A gantry robot's cross beam is an open channel on a flat bar, and it twists too easily. Add a member behind it. Datum: the inner corner where the bar's top meets the channel's back; x from mid-length, mm.

- Room: 42 deep, 63 high, from x −594 (a motor) to 586 (a tensioner, which stands at 590 and slides in 4 to slacken its belt).
- Bar below: 10 thick, can be tapped. Channel: 8 mm floor facing the corner, can be tapped.
- Twist at mid-length: 18 N m in work, 28 N m at overload, held at both ends. Allow 0.001 rad in work.
- A sensor lead comes out of the channel at x −555, 35 up, through a bush with a 10 mm rim, and must pass to the rear.
- Fitted after bar and channel, from above and behind, and before the energy chain's tray, which then covers it from above.
- Quantity: 120 a year.

Against twist a closed section beats any open one of the same weight. Stock rectangular tube, 60 x 40 x 5 mm in 6063-T6, nearly fills the room and needs only sawing and drilling. At 1,168 mm it clears motor and tensioner.

Its torsion constant is 4 x 1,925² x 5 / 180 = 412,000 mm⁴. Half of 18 N m over 584 mm turns it by 9,000 x 584 / (26,000 x 412,000) = 0.0005 rad, half the allowance.

It helps only if it can't slip on its neighbours, so 20 M5 screws hold it: eight down into the bar and twelve forward into the channel. Each goes in through a 10 mm hole in the opposite wall and clamps the near wall, so the tube needs no flanges. At the sensor lead, a 12 mm hole clears the bush's rim, and a 7 mm hole in the rear wall takes a second bush.

The part in build123d (millimetres):

```python
"""Beam tube. Lies in the corner between the bar and the channel's back. Each screw goes in through the opposite wall."""

from build123d import *

UP = (0, 0, 1)
DOWN = (0, 0, -1)
FRONT = (0, -1, 0)
BACK = (0, 1, 0)
CUT = Mode.SUBTRACT


def pm(half, middle=0):
    return (middle - half, middle + half)


def grid(first, second):
    return [(a, b) for a in first for b in second]


CLEAR = {3: 3.4, 4: 4.5, 5: 5.5, 6: 6.6, 8: 9}
COUNTERBORE = {3: 6.5, 4: 8, 5: 10, 6: 11, 8: 15}
BODY_W = 96
RAIL_Y = -19
BELT_Y = 13
RAIL_15 = dict(w=15, h=15, waist=11, pitch=60, screw=4, head=7.5, sink=5.3, top=28, gap=4.3, wide=34, long=61.4, steel=39.4, holes=26, deep=5)
SADDLE_L = 124
END_BUFFER_L = 20
OVERRUN = 2
STOP_L = 24
STOP_W = 20
STOP_Y = RAIL_Y + (STOP_W - RAIL_15["w"]) / 2
FLAG_X = 55
CABLE_BUSH_HOLE = 7
X_AXIS = dict(length=1310, travel=1000, rail=0, now=166, idler=-635, motor=622, sockets=0, sense=-1)
BEAM_TUBE_W, BEAM_TUBE_H, BEAM_TUBE_WALL, BEAM_TUBE_L = 40, 60, 5, 1168  # a closed section behind the open channel, against the beam's twist
BEAM_TUBE_BAR_HOLES, BEAM_TUBE_BODY_HOLES = grid(range(-576, 577, 384), pm(9, BEAM_TUBE_W / 2)), grid(range(-565, 566, 226), pm(15, BEAM_TUBE_H / 2))


def on(way, level, points=((0, 0),)):
    """Places on the face that looks along way at that level; points give the two other coordinates."""
    k = [abs(v) for v in way].index(1)
    return [Location(Plane((*p[:k], level, *p[k:]), z_dir=way)) for p in points]


def patch(us, vs, radius=0, mode=Mode.ADD):
    """A rectangle in the open sketch, between those limits."""
    with Locations((sum(us) / 2, sum(vs) / 2)):
        if radius:
            RectangleRounded(abs(us[1] - us[0]), abs(vs[1] - vs[0]), radius, mode=mode)
        else:
            Rectangle(abs(us[1] - us[0]), abs(vs[1] - vs[0]), mode=mode)


def drill(spots, d, depth):
    with Locations(*spots):
        Cylinder(d / 2, depth, align=(Align.CENTER, Align.CENTER, Align.MAX), mode=CUT)


def sink(spots, d, mouth):
    with Locations(*spots):
        Cone(d / 2, mouth / 2, (mouth - d) / 2, align=(Align.CENTER, Align.CENTER, Align.MAX), mode=CUT)


def seat(spots, d, depth):
    """A fitting bore with its lead-in."""
    drill(spots, d, depth)
    sink(spots, d, d + 1)


def rail_holes(size, length):
    count = int((length - 12) // size["pitch"]) + 1
    return [(k - (count - 1) / 2) * size["pitch"] for k in range(count)]


def rail_length(axis):
    """The blocks stay on the rail even with a buffer squeezed flat."""
    return axis["travel"] + SADDLE_L + 2 * END_BUFFER_L


def module_places(axis):
    """Where a module's floor takes its rail's screws, its stop blocks and its home sensor."""
    screws = [(axis["rail"] + x, RAIL_Y) for x in rail_holes(RAIL_15, rail_length(axis))]
    stops = grid(pm((rail_length(axis) + STOP_L) / 2 + OVERRUN, axis["rail"]), (STOP_Y,))
    return screws, stops, (axis["rail"] + axis["travel"] / 2 + FLAG_X, BELT_Y)


X_HOME_LEAD = (-module_places(X_AXIS)[2][0], BODY_W / 2 - BELT_Y)

with BuildPart() as tube:
    with BuildSketch(Plane.YZ):
        patch((0, BEAM_TUBE_W), (0, BEAM_TUBE_H))
        offset(amount=-BEAM_TUBE_WALL, kind=Kind.INTERSECTION, mode=CUT)
    extrude(amount=BEAM_TUBE_L / 2, both=True)
    drill(on(DOWN, 0, BEAM_TUBE_BAR_HOLES) + on(FRONT, 0, BEAM_TUBE_BODY_HOLES), CLEAR[5], BEAM_TUBE_WALL)
    seat(on(UP, BEAM_TUBE_H, BEAM_TUBE_BAR_HOLES) + on(BACK, BEAM_TUBE_W, BEAM_TUBE_BODY_HOLES), COUNTERBORE[5], BEAM_TUBE_WALL)
    drill(on(FRONT, 0, [X_HOME_LEAD]), 12, BEAM_TUBE_WALL)  # clears the channel's cable bush
    seat(on(BACK, BEAM_TUBE_W, [X_HOME_LEAD]), CABLE_BUSH_HOLE, BEAM_TUBE_WALL)

result = tube.part
```
